Work out the winding for one pole of a two-phase stepper motor. There are eight poles, 45 degrees apart, so 160,000 coils a year.

A phase is four coils in series. It must have about 0.5 ohm cold, and each pole needs 84 ampere-turns at the rated 4.2 A rms.

Measure from the motor's axis along the pole, and sideways from the pole's middle. Insulation covers the pole up to 3.85 mm sideways and the slot's back from about 23.9 mm outward. Toward the rotor it covers the pole's shoe, up to 20.6 mm out beside the pole and sloping inward by 20 degrees from there, and flags on the end plates keep the end turns outside 19.9 mm. The stack is 53 mm long with a 1 mm insulating plate on each end, and end turns may rise 5.5 mm above the iron. A winding needle of 1.6 mm must still pass between finished neighbours.

Both ends finish on the pads of a board, 8.6 mm above the rear end of the iron. They rise through notches 7.2 mm to either side of the pole and 24.9 mm out. Below the board they are anchored in 1 mm slots in the rear insulator's rim, which stands 7 mm above the iron. Seen from the rear with the pole upright, the left slot runs down to the plate at 4.2 mm from the pole's middle, with a step 5 mm above the iron from there out to 7.2 mm. The right slot lies at 7.2 mm, its floor 4 mm above the iron.

84 ampere-turns at 4.2 A means 20 turns. With a mean turn of about 138 mm and its two ends, a coil takes 2.79 m of wire. At 0.7 mm diameter that is 0.0172 × 2.79 / 0.385 = 0.125 ohm, so four give 0.50 ohm. The current density is 11 A/mm², which relies on the iron to carry heat away.

The enamelled copper is wound straight onto the insulated pole by a needle, since a ready-made coil wouldn't pass the slot's mouth. It goes on in five layers, from the pole outward, at a pitch of 0.75 mm. Rows per layer differ to follow the slot's shape and leave a lane of about 2 mm to the next coil for the needle. The end turns reach 4.9 mm above the iron.

The last layer ends toward the rotor, so the finish crosses outward above the iron. The start is hooked across to 7.2 mm on the left and the finish rises at 7.2 mm on the right. Both are then bent inward onto their pads.

CAD program (build123d, mm):

```python
"""Coil. The motor's axis is z, pointing rearward, and z = 0 is the middle of the stack."""

from build123d import *

SHEET = 0.5
STATOR_SHEETS = 106
STACK_L = STATOR_SHEETS * SHEET
YOKE = 25  # apothem of the slots' backs
NECK_W = 5.4
PLATE_T = 1
REAR_RIM_H = 7
WIRE_D = 0.7
WIRE_PITCH = 0.75  # over the enamel, which is not drawn
WIRE_R, WIRE_EASE = 1, 0.05  # innermost bend
COIL_SIDE = NECK_W / 2 + 1.5  # innermost layer, from the pole's middle
COIL_END = STACK_L / 2 + PLATE_T + 0.5
COIL_TOP = YOKE - 1.5  # the row next to the yoke
COIL_LAYERS = (range(0, 8), range(6, -1, -1), range(1, 9), range(9, -1, -1), range(1, 8))
LEAD_SIDE = COIL_SIDE + (len(COIL_LAYERS) - 1) * WIRE_PITCH  # both ends rise in the rim, this far from the pole's middle
LEAD_R = 0.7
LEAD_AT, LEAD_TIP = COIL_TOP + 2 * LEAD_R, 21.3
START_H, FINISH_H = 5.5, 4.5  # where the start is hooked over a step of the rim, and where the finish crosses to the rim
BOARD_T = 1.6


def coil_corners():
    """The wire's way round a pole that lies along +y, as (corner, bend radius): from its start on the ring board, layer by layer, to its finish."""
    def run(layer, row, z):
        return Vector((COIL_SIDE + layer * WIRE_PITCH) * (1 if row % 2 else -1), COIL_TOP - row * WIRE_PITCH / 2, z)

    def lead(*corners):
        return [(Vector(x, y, STACK_L / 2 + z), LEAD_R) for x, y, z in corners]

    runs = [(layer, row) for layer, rows in enumerate(COIL_LAYERS) for row in rows]
    pad, low = REAR_RIM_H + BOARD_T + WIRE_D / 2, PLATE_T + WIRE_PITCH / 2
    way = lead((-LEAD_SIDE, LEAD_TIP, pad), (-LEAD_SIDE, LEAD_AT, pad), (-LEAD_SIDE, LEAD_AT, START_H), (-COIL_SIDE, LEAD_AT, START_H), (-COIL_SIDE, LEAD_AT, low), (-COIL_SIDE, COIL_TOP, low))
    for (layer, row), (next_layer, next_row) in zip(runs, runs[1:]):
        level = layer if next_row - row == COIL_LAYERS[layer].step else next_layer
        z = (COIL_END + level * WIRE_PITCH) * (1 if row % 2 else -1)
        way += [(run(on, at_row, z), WIRE_R + max(on - 1, 0) * WIRE_PITCH) for on, at_row in ((layer, row), (next_layer, next_row))]
    return way + lead((LEAD_SIDE, way[-1][0].Y, FINISH_H), (LEAD_SIDE, LEAD_AT, FINISH_H), (LEAD_SIDE, LEAD_AT, pad), (LEAD_SIDE, LEAD_TIP, pad))


def coil_bends():
    """Each quarter bend as (start, heading, end, new heading, radius). An end turn moves on by half a pitch, in its two bends."""
    corners, radii = zip(*coil_corners())
    legs = [b - a for a, b in zip(corners, corners[1:])]
    headings = [Vector(*map(round, leg.normalized())) for leg in legs]
    drifts = [(leg - heading * leg.dot(heading)) / 2 for leg, heading in zip(legs, headings)]
    return [(spot - before - come * radius, come, spot + after + go * radius, go, radius)
            for spot, radius, come, go, before, after in zip(corners[1:], radii[1:], headings, headings[1:], drifts, drifts[1:])]


corners, bends = coil_corners(), coil_bends()
first = last = corners[0][0]
with BuildPart() as coil:
    with BuildLine() as way:
        for start, come, end, go, radius in bends:
            arcs = [(start, come), (end, go)]
            if end != start + (come + go) * radius:  # a bend that moves on lies aslant, and is eased in and out
                spot, entry, leave = (start + end + (come - go) * radius) / 2, start - come * WIRE_EASE, end + go * WIRE_EASE
                into, out = (spot - entry).normalized(), (leave - spot).normalized()
                arcs = [(entry - come * WIRE_EASE, come), (entry + into * WIRE_EASE, into), (leave - out * WIRE_EASE, out), (leave + go * WIRE_EASE, go)]
            if last != start:
                Line(last, arcs[0][0])
            for (here, heading), (last, _) in zip(arcs, arcs[1:]):
                TangentArc(here, last, tangent=heading)
        Line(last, corners[-1][0])
    with BuildSketch(Plane(first, z_dir=bends[0][1])):
        Circle(WIRE_D / 2)
    sweep(path=way.wire())

result = coil.part
```
